There's a window in a motor plate through which a fitter leads on a drive belt and feels its tension. It needs a lid, 400 a year.

Look at the plate from outside, with the datum on the axis of a 44 mm tube that comes out through the window. The window is a 106 mm circle round that axis, cut off straight at x = 25. M4 threads lie at (−41.7, ±41.7) and (22.1, ±54.7). A motor flange, 60 mm square, stands on the same face, centred at (62, 0). Plate and motor slide together by ±1.5 mm in x when the belt is tensioned; the tube stays put.

The tube turns slowly and carries a rubber V-ring, whose lip runs on your lid at about 52 mm diameter. Dust and splashes must stay out. The lid itself gets liquid sealant and carries no load.

The lid has to stay centred on the tube while the plate under it moves. Its four screw holes are therefore slots, 4.5 mm wide and 7.5 mm long in x, which allow the full ±1.5 mm. The centre hole is 46 mm, 1 mm clear of the tube all round, and leaves a flat ring for the V-ring's lip.

The outline is a 130 mm circle, 12 mm beyond the round part of the window. Toward the motor it ends in a straight edge at x = 30. That laps the window by 5 mm and stays 2 mm from the motor flange, or 0.5 mm with the belt at its slackest setting.

With no load to carry, 2 mm S235 is enough. It is laser cut in one pass, with no threads or bends, then tumbled and zinc plated so the lip runs on a face without burrs.

The model, in build123d:

```python
"""Belt case lid."""

import math
from typing import NamedTuple
from build123d import *

ROLL_Z = 155                # height of the tube's axis where the screws are set out; from_behind then puts that axis on the origin
ROLL = (0, ROLL_Z)
STOCK = 3                   # on machined faces of castings
LEAD = 0.5                  # lead-in chamfer
EDGE = 0.4                  # broken edge
CORE = {3: 2.5, 4: 3.3, 5: 4.2, 6: 5, 8: 6.8, 10: 8.5, 12: 10.2, 16: 14}
CLEAR = {3: 3.4, 4: 4.5, 5: 5.5, 6: 6.6, 8: 9, 10: 11, 12: 13.5, 16: 18}
O_DEPTH = 1.5
O_WIDTH = 2.7


def circle_of(count, diameter, centre=(0, 0), first=None):
    """Spots on a bolt circle, half a step off the axes unless the first angle is given."""
    angles = [math.radians((180 / count if first is None else first) + k * 360 / count) for k in range(count)]
    return [(centre[0] + diameter / 2 * math.cos(a), centre[1] + diameter / 2 * math.sin(a)) for a in angles]


def polar(radius, angle, centre=(0, 0)):
    return circle_of(1, 2 * radius, centre, angle)[0]


ACROSS = {"+X": (0, 1, 0), "-X": (0, -1, 0), "+Y": (-1, 0, 0), "-Y": (1, 0, 0), "+Z": (1, 0, 0), "-Z": (1, 0, 0)}


def sign(side):
    return -1 if side[0] == "-" else 1


def point(side, level, spot=(0, 0)):
    """A spot on a plane across that axis; its two numbers are the other two coordinates, in order."""
    p = list(spot[:2])
    p.insert("XYZ".index(side[-1]), level)
    return Vector(p)


def on(side, level, spot=(0, 0)):
    """The plane at that level and spot which looks toward that side."""
    return Plane(point(side, level, spot), ACROSS[side], point(side, sign(side)))


def arcs(circles, grow=0):
    """A string drawn anticlockwise round circles (a, b, radius; negative in a hollow): each one's start, middle and end."""
    cs = [(a, b, r + grow if r else 0) for a, b, r in circles]
    ways = [math.atan2(q[1] - p[1], q[0] - p[0]) - math.asin((q[2] - p[2]) / math.dist(p[:2], q[:2])) for p, q in zip(cs, cs[1:] + cs[:1])]
    out = []
    for (a, b, r), before, after in zip(cs, ways[-1:] + ways, ways):
        turn = (after - before) % math.tau - (math.tau if r < 0 else 0)
        out.append([(a + r * math.sin(t), b - r * math.cos(t)) for t in (before, before + turn / 2, before + turn)])
    return out


def rounded(corners):
    """The circles of an anticlockwise polygon whose corners are (a, b) or (a, b, radius)."""
    out = []
    for p, c, q in zip(corners[-1:] + corners, corners, corners[1:] + corners[:1]):
        u, v = Vector(c[0] - p[0], c[1] - p[1]).normalized(), Vector(q[0] - c[0], q[1] - c[1]).normalized()
        r = math.copysign(c[2], u.cross(v).Z) if len(c) > 2 else 0
        inward = Vector(-u.Y - v.Y, u.X + v.X) * (r / (1 + u.dot(v)))
        out.append((c[0] + inward.X, c[1] + inward.Y, r))
    return out


def slot(spot, length, width):
    return [(spot[0] + length / 2, spot[1], width / 2), (spot[0] - length / 2, spot[1], width / 2)]


def string(circles, place, grow=0):
    runs, edges = arcs(circles, grow), []
    for run, following in zip(runs, runs[1:] + runs[:1]):
        if math.dist(run[0], run[1]) > 1e-6:
            edges.append(Edge.make_three_point_arc(*map(place, run)))
        if math.dist(run[2], following[0]) > 1e-6:
            edges.append(Edge.make_line(place(run[2]), place(following[0])))
    return Face(Wire(edges))


def sketch(side, level, circles, grow=0):
    """The outline round those circles as a face at that level."""
    if len(circles) == 1:
        return Face(Wire.make_circle(circles[0][2] + grow, on("+" + side[-1], level, circles[0])))
    return string(circles, lambda p: point(side, level, p), grow)


def prism(axis, start, end, circles, grow=0, mode=Mode.ADD):
    extrude(sketch(axis, start, circles, grow), abs(end - start), dir=point(axis, math.copysign(1, end - start)), mode=mode)


def turned(axis, profile, spot=(0, 0), mode=Mode.ADD):
    """Revolves an anticlockwise profile of (radius, level) or (radius, level, fillet) about the axis through that spot."""
    across = Vector(0, 0, 1) if axis == "X" else Vector(1, 0, 0)
    revolve(string(rounded(profile), lambda p: point(axis, p[1], spot) + across * p[0]), Axis(point(axis, 0, spot), point(axis, 1)), mode=mode)


def ring(inside, outside, start, end):
    return [(inside / 2, start), (outside / 2, start), (outside / 2, end), (inside / 2, end)]


class Facing(NamedTuple):
    """An open flat face: all inside the outline is cut down to level. hollow: the diameter that holds no metal."""
    name: str
    side: str
    level: float
    outline: list
    hollow: float = 0
    over: float = STOCK + 2


class Pocket(NamedTuple):
    """A recess with an outline of circles, cut from over above level to depth below it."""
    name: str
    side: str
    level: float
    outline: list
    depth: float
    over: float = 0


class Seat(NamedTuple):
    """Round recesses. cored: the diameter already open; a fit is finished to H7 and has a lead-in."""
    name: str
    side: str
    level: float
    spots: list
    d: float
    depth: float
    cored: float = 0
    over: float = 0
    fit: bool = False
    lead: bool = True


class Lead(NamedTuple):
    """The lead-in at the mouth of a bore that is cut from its other end."""
    name: str
    side: str
    level: float
    spots: list
    d: float


class Rim(NamedTuple):
    """The outer edge of a cut face, which is broken. Of a round one, span gives the angles between which the tool has room."""
    name: str
    side: str
    level: float
    outline: list
    span: tuple = (0, 360)


class Groove(NamedTuple):
    """The face groove of an O-ring with the bore d."""
    name: str
    side: str
    level: float
    spots: list
    d: float


def machine(cuts):
    """Takes the machined features out of the part that is being built."""
    for cut in cuts:
        out = sign(cut.side)
        if isinstance(cut, Facing):
            prism(cut.side, cut.level, cut.level + out * cut.over, cut.outline, mode=Mode.SUBTRACT)
        elif isinstance(cut, Pocket):
            prism(cut.side, cut.level + out * cut.over, cut.level - out * cut.depth, cut.outline, mode=Mode.SUBTRACT)
        elif isinstance(cut, Rim) and len(cut.outline) > 1:
            border = sketch(cut.side, cut.level, cut.outline).outer_wire()
            chamfer([e for e in edges() if all(border.distance_to(e @ t) < EDGE for t in (0, 0.5, 1))], EDGE)
        elif isinstance(cut, Rim):
            (*centre, r), (first, last) = cut.outline[0], cut.span
            wedge = [point(cut.side, cut.level + out * b * EDGE, polar(r + a * EDGE, first, centre)) for a, b in ((-2, 1), (1, -2), (1, 1))]
            axis = Axis(point(cut.side, 0, centre), point(cut.side, 0, (1, 0)).cross(point(cut.side, 0, (0, 1))))
            revolve(Face(Wire.make_polygon(wedge)), axis, last - first, mode=Mode.SUBTRACT)
        elif isinstance(cut, Groove):
            for spot in cut.spots:
                turned(cut.side[1], ring(cut.d, cut.d + 2 * O_WIDTH, *sorted((cut.level, cut.level - out * O_DEPTH))), spot, Mode.SUBTRACT)
        else:
            r = cut.d / 2
            if isinstance(cut, Lead):
                steps = [(r, -LEAD), (r + LEAD, 0)]
            elif isinstance(cut, Seat):
                steps = [(r, -cut.depth), (r, -LEAD), (r + LEAD, 0)] if cut.fit and cut.lead else [(r, -cut.depth), (r, cut.over)]
            elif cut.kind == "tap" and not cut.through:
                steps = [(CORE[cut.d] / 2, -cut.drilled()), (CORE[cut.d] / 2, -cut.depth), (r, -cut.depth), (r, 0)]
            else:
                steps = [(r, -cut.drilled()), (r, 0)]
            half = Face(Wire.make_polygon([(a, 0, b) for a, b in [(0, steps[0][1]), *steps, (0, steps[-1][1])]]))
            tool = Solid.revolve(half, 360, Axis.Z)
            add([tool.moved(on(cut.side, cut.level, s).location) for s in cut.spots], mode=Mode.SUBTRACT)


GUIDE_D = 44


def plate(thickness, outline, cutouts=(), holes=()):
    """A cut plate on z = 0: its outline, its cut-outs (each an outline), and the holes that are drilled afterwards."""
    prism("Z", 0, thickness, outline)
    if cutouts:
        extrude([sketch("Z", 0, c) for c in cutouts], thickness, dir=(0, 0, 1), mode=Mode.SUBTRACT)
    machine(holes)


def from_behind(spot):
    return -spot[0], spot[1] - ROLL_Z


BELT_LID_T, BELT_LID_SCREWS = 2, [polar(59, a, ROLL) for a in (45, 112, 248, 315)]
BELT_LID = (BELT_LID_T, [(0, 0, 65), (24, -55, 6), (24, 55, 6)], [[(0, 0, GUIDE_D / 2 + 1)], *(slot(from_behind(s), 3, CLEAR[4]) for s in BELT_LID_SCREWS)])

with BuildPart() as part:
    plate(*BELT_LID)

result = part.part
```
